This is the housing of a 94,000 rpm grinding spindle, and it slides into a carrier as a cartridge. Zero is the carrier's front face.

- Carrier: 50 mm bore behind zero. A ring nut with a 50.4 mm hole presses the sleeve back against zero from 3 mm ahead.
- Front bearings: 28 mm outside, 28 to 42 ahead, held by a cap threaded M30 x 0.75. They take thrust.
- Rear bearings: 24 mm outside, 25 to 37 behind, free to move with heat.
- Spacer between them: 20 mm, spinning.
- Turbine housing: meets the sleeve 39 behind, with a 47.5 mm register 2.5 deep, four M3 screws on a 19 mm radius at 0, 90, 180 and 300°, an oil-air duct on that radius at 150°, and twelve exhaust slots reaching a 23 mm radius, from 15°.

650 l/min of spent air must leave forward; oiled air must reach between the pairs. Bearing loads are 36 and 16 N. Collet runout: 0.005 mm. Grit outside. 100 a year.

Both bearing seats must share one axis with the outside, so the sleeve is turned from 31CrMoV9, nitrided, and ground in its seats and on its 49.97 mm outside. A 56 mm lip, 3 mm thick, takes the ring nut's pressure.

The front seat ends at a shoulder down to 23 mm, against which the cap clamps the pair. The rear seat is 24.004 mm and begins 1 mm ahead of its pair, so those rings can slide.

Twelve 5 mm holes on a 20.5 mm radius carry the spent air forward through the wall. They add up to 236 mm², so 650 l/min passes at 46 m/s, cools the sleeve and blows grit off the nose. The mouths are spot faced into the front cone and tapped M6.

Oiled air comes down a 3 mm duct to a 2 mm cross hole between the pairs. That hole is drilled from outside; the carrier's bore closes its mouth. A shallow flat runs along the front.

The part in CadQuery (millimetres):

```python
"""Sleeve. Z runs backward from the spindle's nose; the carrier's front face, the brief's zero, is at Z = 82."""

from math import cos, radians, sin
import cadquery as cq

FRONT_D, FRONT_W, REAR_D, FRONT_PAIR, REAR_PAIR = 28, 7, 24, 40, 107  # 71902 and 71901
FLOAT_PLAY = 0.004
SPACER_Z = FRONT_PAIR + 2 * FRONT_W
SEAT_D, SLEEVE_D, SLEEVE_Z, CONE_END, SLEEVE_END, LIP_D, LIP_Z, CARRIER_Z = 50, 49.97, 36.5, 40, 121, 56, 79, 82
SLEEVE_BORE, REGISTER_D, REGISTER_Z = 23, 47.5, SLEEVE_END - 3  # the register centres the nozzle housing
CAP_D = 30
SLEEVE_FLAT, EXHAUSTS, EXHAUST_R = 24.5, 12, 20.5
EXHAUST = [(6.5, 3.2), (6, 11), (5, SLEEVE_END - SLEEVE_Z)]  # the mouths are tapped M6
SLEEVE_FRONT = [(CAP_D + 2, SLEEVE_Z), (SLEEVE_D, CONE_END), (SLEEVE_D, LIP_Z), (LIP_D, LIP_Z), (LIP_D, CARRIER_Z)]
SLEEVE_REAR = [(REGISTER_D - 0.01, SLEEVE_END), (REGISTER_D - 0.01, REGISTER_Z), (SLEEVE_D - 1, REGISTER_Z), (SLEEVE_D, REGISTER_Z - 1.5), (SLEEVE_D, CARRIER_Z)]
CAP_RELIEF = [(CAP_D + 0.4, FRONT_PAIR), (CAP_D + 0.4, FRONT_PAIR + 1.1)]
SLEEVE_FRONT_BORE = [(CAP_D, SLEEVE_Z), (CAP_D, FRONT_PAIR), *CAP_RELIEF, (FRONT_D, FRONT_PAIR + 1.1), (FRONT_D, SPACER_Z), (SLEEVE_BORE, SPACER_Z)]
FLOAT_SEAT = REAR_D + FLOAT_PLAY  # the rear pair slides in it, also when warm
SLEEVE_REAR_BORE = [(REAR_D + 0.6, SLEEVE_END), (FLOAT_SEAT, SLEEVE_END - 0.8), (FLOAT_SEAT, REAR_PAIR - 1), (SLEEVE_BORE, REAR_PAIR - 1)]
HOUSING_SCREW_R = 19
HOUSING_TAP = [(3, 8), (2.5, 10.5)]
MIST_ANGLE, MIST_Z = 150, 92
HOUSING_SCREW_ANGLES = (0, 90, 180, 300)  # uneven, so that the housing goes on only with its duct on the sleeve's
MIST_PORT = [(2, (SEAT_D - SLEEVE_BORE) / 2 + 1)]
SLEEVE_DUCT = [(3, SLEEVE_END + 1.5 - MIST_Z)]


def polar(r, angle):
    return r * cos(radians(angle)), r * sin(radians(angle))


def turned(corners):
    """Revolves a closed outline of (diameter, z) corners about Z."""
    return (
        cq.Workplane("XZ")
        .polyline([(d / 2, z) for d, z in corners])
        .close()
        .revolve(360, (0, 0), (0, 1))
    )


def drilled(hole, places):
    """Pointed holes down from the places, with (diameter, depth) steps from the mouth."""
    outline, start = [(0, 0)], 0
    for d, depth in hole:
        outline += [(d, -start), (d, -depth)]
        start = depth
    drill = turned(outline + [(0, -depth - 0.3 * d)]).val()
    return places.eachpoint(lambda loc: drill.moved(loc), True)


front_face = cq.Workplane(cq.Plane(origin=(0, 0, SLEEVE_Z), xDir=(1, 0, 0), normal=(0, 0, -1)))
rear_face = cq.Workplane("XY", origin=(0, 0, SLEEVE_END))
rim = cq.Workplane(
    cq.Plane(origin=(*polar(SEAT_D / 2, MIST_ANGLE), MIST_Z), xDir=(0, 0, 1), normal=(*polar(1, MIST_ANGLE), 0))
)

EXHAUST_AT = front_face.polarArray(EXHAUST_R, 180 / EXHAUSTS, 360, EXHAUSTS)
HOUSING_TAP_AT = rear_face.pushPoints([polar(HOUSING_SCREW_R, a) for a in HOUSING_SCREW_ANGLES])
MIST_PORT_AT = rim.pushPoints([(0, 0)])
SLEEVE_DUCT_AT = rear_face.pushPoints([polar(HOUSING_SCREW_R, MIST_ANGLE)])

part = turned(SLEEVE_FRONT + SLEEVE_REAR[::-1] + SLEEVE_REAR_BORE + SLEEVE_FRONT_BORE[::-1])

flat = cq.Workplane("XY", origin=(SLEEVE_FLAT, 0, SLEEVE_Z)).box(
    SEAT_D - SLEEVE_FLAT, 2 * SEAT_D, LIP_Z - 1 - SLEEVE_Z, centered=(False, True, False)
)
part = part.cut(flat)

for hole, places in ((EXHAUST, EXHAUST_AT), (HOUSING_TAP, HOUSING_TAP_AT), (SLEEVE_DUCT, SLEEVE_DUCT_AT), (MIST_PORT, MIST_PORT_AT)):
    part = part.cut(drilled(hole, places))

result = part
```
